The eyes of our robot should glow evenly, without visible points of light. Please design the lens; there are two per robot, so 400 a year.

It shows through a 24 mm hole in a dark acrylic visor, 2 mm thick, whose inside is a sphere of about 128 mm radius. Take the visor's inner surface at the hole's centre as datum. The lens goes in from behind and stays there, and its face should be level with the outside.

It also carries a round circuit board, 42 across and 1.6 thick, with two 3.2 mm holes 31 apart. Three white LEDs stand near the middle of the board and need some distance from the front to spread their light. The board must be replaceable. It weighs a few grams, and its plug is pulled now and then. There is room for 30 mm behind the visor.

Opal acrylic spreads the light and bonds well to the acrylic visor. At 400 a year I turn the lens from rod and polish it, with no mould to pay for.

A stem of 23.8 mm fills the visor's hole and ends level with its outside. Behind it the body widens to 42 mm, the size of the board. The shoulder slopes back by 1.2 mm toward its rim, close to the visor's curve, so the glue line stays thin.

From behind, a 20 mm bore runs 13 mm deep and leaves 4 mm of opal material in front. The LEDs stand in this hollow, and the depth gives their light room to mix.

Two M3 holes, 31 apart and threaded for 8 mm, hold the board on the back face, 15 mm behind the datum. Each has 4 mm of acrylic to the bore and to the rim, enough for the pull of a plug. The board unscrews while the lens stays bonded.

CAD program (build123d, mm):

```python
"""Eye lens."""

import math
from build123d import *

UP = (Align.CENTER, Align.CENTER, Align.MIN)
PITCH = {3: 0.5, 4: 0.7, 5: 0.8, 6: 1, 8: 1.25}


def pair(x, y):
    return [(x, y), (-x, y)]


BOND = 0.15  # the thinnest glue line; the adhesive fills up to 1
CROWN_R = 128
VISOR_T = 2
EYE_D = 24
LENS_D, LENS_BORE, LENS_BACK, LENS_FLOOR, LENS_SCREWS, LENS_THREAD = 42, 20, -15, -2, pair(15.5, 0), 8


def rod(d, low, high, mode=Mode.ADD):
    with Locations((0, 0, low)):
        Cylinder(d / 2, high - low, align=UP, mode=mode)


def bore(d, low, high):
    rod(d, low, high, Mode.SUBTRACT)


def blind_thread(size, face, depth):
    """A tapped hole from the face at that z, downward if depth is negative, drilled three pitches deeper."""
    bore(size, *sorted((face, face + depth)))
    bore(round(size - PITCH[size] + 0.01, 1), *sorted((face, face + depth + math.copysign(3 * PITCH[size], depth))))


def lens_profile():
    """Radius and z from the face of an eye lens to the back of its flange, which follows the inside of the visor."""
    stem, rim = EYE_D / 2 - 0.1, LENS_D / 2
    under_visor = [(r, -round(r * r / (2 * CROWN_R) + BOND, 1)) for r in (stem, rim)]
    return [(stem - 0.5, VISOR_T), (stem, VISOR_T - 0.5), *under_visor, (rim, LENS_BACK)]


with BuildPart() as lens:
    with BuildSketch(Plane.XZ):
        Polygon((0, LENS_BACK), *lens_profile()[::-1], (0, VISOR_T), align=None)
    revolve(axis=Axis.Z)
    bore(LENS_BORE, LENS_BACK, LENS_FLOOR)
    with Locations(*LENS_SCREWS):
        blind_thread(3, LENS_BACK, LENS_THREAD)

result = lens.part
```
